- Task: clamp one end of the thin steel strip that seals the lift of a dip coater.
- Datum: midway between two M3 threads, which lie 38 mm apart on a level line in a flat metal face.
- Strip: 45 mm wide, 0.15 mm thick, notched around both screws so that its length can be set before clamping. It is left slightly slack, so only its drag on the slider pulls here.
- Face: 60 mm wide and, at the tighter end, 17 mm high, centred on the datum.
- The slider comes within 11.5 mm of the screws' line at that end.
- Open to ethanol and toluene vapour, near a bath that must stay clean.
- Two per machine, 48 a year.

The strip must be held across its whole width, or its edges lift and let grease out. The retainer is a bar 50 mm long, 2.5 mm wider than the strip on each side.

At 12 mm high it bears on the strip well above and below the screws, fits the 17 mm face, and stays 5.5 mm away from the slider.

Sheet of 1.5 mm is stiff enough for a strip that carries no tension. Stainless 304 needs no coating that could flake into the bath. The piece is laser-cut and tumbled, which takes the burr off the edge that lies on the strip.

Two plain 3.4 mm holes at ±19 mm are all it needs: the strip's notches give the adjustment. The corners are rounded to 2 mm for the hand that wipes past them.

CAD program (CadQuery, mm):

```python
"""Strip retainer."""

import cadquery as cq

STRIP_CLAMP_L, STRIP_CLAMP_W, STRIP_CLAMP_T, STRIP_CLAMP_X = 50, 12, 1.52, 19
CLEAR = {2.5: 2.9, 3: 3.4, 4: 4.5, 5: 5.5, 6: 6.6, 8: 9}

result = (
    cq.Workplane("XY")
    .rect(STRIP_CLAMP_L, STRIP_CLAMP_W)
    .extrude(STRIP_CLAMP_T)
    .edges("|Z")
    .fillet(2)
    .faces(">Z")
    .workplane(origin=(0, 0, STRIP_CLAMP_T))
    .pushPoints([(-STRIP_CLAMP_X, 0), (STRIP_CLAMP_X, 0)])
    .hole(CLEAR[3])
)
```
